Near each end of an armoured two-fibre cord, the trunk divides into two legs. A closed case, filled with non-sag epoxy, protects the bare fibres there and anchors the yarns. This part is half of that case.

- Trunk: jacket 3.0 mm, steel spiral 1.9 mm inside; both 0.6 mm fibres leave it side by side on its axis.
- Legs: two, jacket 3.0 mm, spiral 1.2 mm inside, one fibre each, leaving parallel to the trunk.
- Fibre bends: radius 30 mm or more.
- Load: 40 N on one leg, through yarn and epoxy to the trunk.
- The halves must hold together by themselves for filling, keep the cables in place, and let air out.
- One tool should make both halves.
- Indoors, V-0. Four per cord, 200,000 a year.

One tool for both halves means a shape that fits its own twin: hooks and a dowel along one side, ledges and a hole along the other. It is moulded in V-0 polyamide 6.

The fibre sets the length. With legs 4.2 mm apart, each fibre shifts 1.8 mm, and an S of 30 mm radius takes 14.6 mm for that. Adding a grip on the trunk's jacket gives 20 mm. The width grows from 8 to 12 mm, and a closed pair is 7 mm high.

Flared mouths and a saddle close to 2.7 mm on the 3.0 mm jackets. A second saddle keeps the legs' spirals on their curve.

The hooks are 0.6 mm thick and bend 0.35 mm over 3.7 mm: 1.5 × 0.6 × 0.35 / 3.7² = 2.3 % strain. They have 0.1 mm of play, so the seam needs pressing until the epoxy sets. Windows at hooks and ledges save slides in the mould, then serve for filling and venting.

CAD program (FreeCAD, mm):

```python
"""Breakout shell. One of two like halves: hooks and a dowel along one side, ledges and a hole for its twin's along the other."""

from math import acos, atan, cos, radians, sin, tan
import FreeCAD as App
import Part
from FreeCAD import Vector

armour_d = 1.9
leg_armour_d = 1.2
buffer_d = 0.6
bend_r = 30
play = 0.05
shell_len, shell_h, shell_draft, shell_r = 20, 3.5, 1, 0.4
narrow_w, wide_w, flare_from, flare_to, leg_pitch = 8, 12, 7.5, 12.5, 4.2
hook_xs, hook_window_len, hook_window_w, hook_rim = (2.7, 16.5), 2, 1, 0.5
shell_wall, room_r, hook_w, hook_t, hook_h, hook_barb = 1, 0.3, 1.6, 0.6, 2.3, 0.35
ledge_h, hook_catch_z = 1.1, 1.2  # the barbs pass the ledges before the seam shuts
dowel_x, dowel_y, dowel_d, dowel_h, dowel_chamfer, lug = 12.9, 4.4, 1.2, 2, 0.2, 2.4
saddles, saddle_t, bite_d, mouth_d, mouth_angle = ((4.9, 4), (11.8, 4.4)), 0.7, 2.7, 3.4, 30
trunk_end, armour_end, leg_in, leg_armour_in = 5.7, 7.8, 5.5, 10
hook_sites = [(x, width / 2 - hook_rim - hook_window_w) for x, width in zip(hook_xs, (narrow_w, wide_w))]


def taper(length, angle):
    return length * tan(radians(angle))


def shell_outline(inset, drawn_in):
    """Corners of the outline; drawn_in moves every side inward by the same distance, square to itself."""
    flare_angle = atan((wide_w - narrow_w) / 2 / (flare_to - flare_from))
    shift, edge = drawn_in * tan(flare_angle / 2), inset + drawn_in
    half = [(edge, narrow_w / 2 - edge), (flare_from + shift, narrow_w / 2 - edge),
            (flare_to + shift, wide_w / 2 - edge), (shell_len - edge, wide_w / 2 - edge)]
    return [(x, -y) for x, y in half] + half[::-1]


def drafted_block(inset, height, edge_r):
    """The outline drawn down from the seam with draft, rounded everywhere but at the seam"""
    sections = []
    for z, drawn_in in ((0, 0), (-height, taper(height, shell_draft))):
        corners = [Vector(x, y, z) for x, y in shell_outline(inset, drawn_in)]
        sections.append(Part.makePolygon(corners + corners[:1]))
    block = Part.makeLoft(sections, True, True)
    return block.makeFillet(edge_r, [e for e in block.Edges if e.CenterOfMass.z < -height / 4])


def fork(side, length):
    """A fibre's way from its leg's mouth back into the trunk's armour: an S of the least bend radius"""
    angle = acos(1 - (leg_pitch - buffer_d) / 4 / bend_r)
    bend = angle * bend_r

    def at(s):
        t = s / bend_r
        if t <= angle:
            along, across = sin(t), 1 - cos(t)
        else:
            t = 2 * angle - t
            along, across = 2 * sin(angle) - sin(t), 1 - 2 * cos(angle) + cos(t)
        return Vector(shell_len - bend_r * along, side * (leg_pitch / 2 - bend_r * across), 0)

    first = min(length, bend)
    arcs = [Part.Arc(at(0), at(first / 2), at(first)).toShape()]
    if length > bend:
        arcs.append(Part.Arc(at(first), at((bend + length) / 2), at(length)).toShape())
    return Part.Wire(arcs)


def cable_ends(jacket_d):
    """Trunk and legs, stripped in steps: jacket, steel armour, fibre"""
    ends = [
        Part.makeCylinder(jacket_d / 2, trunk_end, Vector(0, 0, 0), Vector(1, 0, 0)),
        Part.makeCylinder(armour_d / 2, armour_end - trunk_end, Vector(trunk_end, 0, 0), Vector(1, 0, 0)),
    ]
    for side in (-1, 1):
        for d, length in ((jacket_d, leg_in), (leg_armour_d, leg_armour_in), (buffer_d, shell_len - armour_end + buffer_d)):
            circle = Part.makeCircle(d / 2, Vector(shell_len, side * leg_pitch / 2, 0), Vector(-1, 0, 0))
            ends.append(fork(side, length).makePipeShell([Part.Wire([circle])], True, False))
    return ends


def mouths():
    """Each flares outward, and bites its jacket with its inner edge."""
    trunk = Part.makeCone(mouth_d / 2, mouth_d / 2 - taper(shell_wall, mouth_angle), shell_wall,
                          Vector(0, 0, 0), Vector(1, 0, 0))
    leg = trunk.rotated(Vector(0, 0, 0), Vector(0, 0, 1), 180)
    return [trunk, *[leg.translated(Vector(shell_len, side * leg_pitch / 2, 0)) for side in (-1, 1)]]


floor = shell_wall - shell_h
shell = drafted_block(0, shell_h, shell_r).cut(drafted_block(shell_wall, -floor, room_r))

# One saddle bites the trunk's jacket, the other holds the legs' armour on its curve; the resin flows round them
for x, width in saddles:
    shell = shell.fuse(Part.makeBox(saddle_t, width, -floor, Vector(x - saddle_t / 2, -width / 2, floor)))
for cutter in cable_ends(bite_d) + mouths():
    shell = shell.cut(cutter)

# Dowel and hole
lug_h = shell_h - shell_wall / 2
for y in (-dowel_y, dowel_y):
    shell = shell.fuse(Part.makeBox(lug, lug, lug_h, Vector(dowel_x - lug / 2, y - lug / 2, -lug_h)))
dowel = Part.makeCylinder(dowel_d / 2, dowel_h, Vector(dowel_x, dowel_y, 0))
dowel = dowel.makeChamfer(dowel_chamfer, [e for e in dowel.Edges if e.BoundBox.ZMin > dowel_h / 2])
hole = Part.makeCylinder((dowel_d + play) / 2, -floor, Vector(dowel_x, -dowel_y, floor))
shell = shell.fuse(dowel).cut(hole)

for x, y in hook_sites:
    barb_y = y + play + hook_barb
    # Windows: one under the hook's barb, one that ends at the ledge. The resin goes in by one, and the air out by the rest.
    for window_y in (y, -y - hook_window_w):
        shell = shell.cut(Part.makeBox(hook_window_len, hook_window_w, shell_h,
                                       Vector(x - hook_window_len / 2, window_y, -shell_h)))
    # Ledge and hook
    ledge = Part.makeBox(hook_window_len, hook_window_w - play, ledge_h,
                         Vector(x - hook_window_len / 2, -y - hook_window_w, -ledge_h))
    profile = [(y - hook_t, floor), (y, floor), (y, hook_catch_z), (barb_y, hook_catch_z), (barb_y, hook_catch_z + hook_barb / 2),
               (y - play, hook_h), (y - hook_t, hook_h), (y - hook_t, floor)]
    hook = Part.Face(Part.makePolygon([Vector(x - hook_w / 2, py, pz) for py, pz in profile])).extrude(Vector(hook_w, 0, 0))
    shell = shell.fuse(ledge).fuse(hook)

result = shell.removeSplitter()
Part.show(result)
```
